- Job: joins a six-axis arm to a station frame, and lets a replacement arm go back to the same place.
- Datum: middle of the arm's foot; x forward, y to the left.
- Above: a foot 300 mm square and 22 mm thick, with 14 mm holes for M12 at (±125, ±125) and two 8 mm locating holes at (101, ±135). Behind it the arm's sockets and air unions stand out over the plate to x = −169, between y = ±69: the sockets from 44 mm above it, the unions from 38 mm.
- Below: a frame with four M10 threads at x = ±162, y = −40 and 86. The arm must shift ±20 mm in y.
- The M10 heads must be reachable with the arm in place.
- Room: 400 by 400 mm.
- Load: a tilting moment of 2,200 Nm at an emergency stop.
- Dry hall; 600 a year.

2,200 Nm over the 250 mm bolt pitch lifts with 9 kN on a pair of M12 bolts. They must be tightened well beyond that, so they need a deep thread. I take 20 mm of S235, laser-cut to 350 × 340 mm, and tap the M12 threads right through, so no nuts are needed underneath.

The frame's bolts go outside the foot. Their slots are 11 mm wide and centred at x = ±162, so a 16 mm head clears the foot's edge by 4 mm. Over the slot a bare head would bear on only 40 mm², and an M10 tightened to 30 kN would press it into the S235 with 750 N/mm². So each head gets a 20 mm washer, which clears the foot by 2 mm. Each slot is 56 mm long, which gives ±22 mm of shift.

The rear bolt at y = −40 lies under the arm's sockets and unions. On its washer a cap head stands 12 mm high, so a common 8 mm key with a 36 mm leg needs 48 mm to enter, and the socket leaves 44 mm, the unions 38 mm. That bolt takes a key with its leg cut to 24 mm, which needs 36 mm.

Two reamed holes at (101, ±135) hold the locating pins. They are 0.03 mm under 8 mm, so the pins are a press fit and stay in the plate when the arm is lifted off. The slots and threads are cut after the laser, as neither is left to a burnt edge.

The part in CadQuery (millimetres):

```python
"""Mounting plate. The origin is on its underside, below the middle of the foot; the foot stands on z = 20."""

import cadquery as cq


def grid(us, vs):
    return [(u, v) for u in us for v in vs]


def both(v):
    return (-v, v)


PRESS = 0.03
PLATE = (350, 340, 20)
FOOT_BOLTS, FOOT_DOWELS = grid(both(125), both(125)), grid([101], both(135))
FOOT_PIN = (8, 30, 14)  # a round dowel places the foot and a diamond pin clocks it: diameter, length, and how far they enter the foot

plate = cq.Workplane("XY").box(*PLATE, centered=(True, True, False)).edges("|Z").fillet(6)

top = cq.Workplane("XY", origin=(0, 0, PLATE[2]))

# foot threads
plate = plate.cut(top.pushPoints(FOOT_BOLTS).circle(12 / 2).extrude(-PLATE[2]))

# dowel holes
plate = plate.cut(top.pushPoints(FOOT_DOWELS).circle((FOOT_PIN[0] - PRESS) / 2).extrude(-PLATE[2]))

# slots to the frame
plate = plate.cut(top.pushPoints(grid(both(162), (-40, 86))).slot2D(56, 11, 90).extrude(-PLATE[2]))

result = plate
```
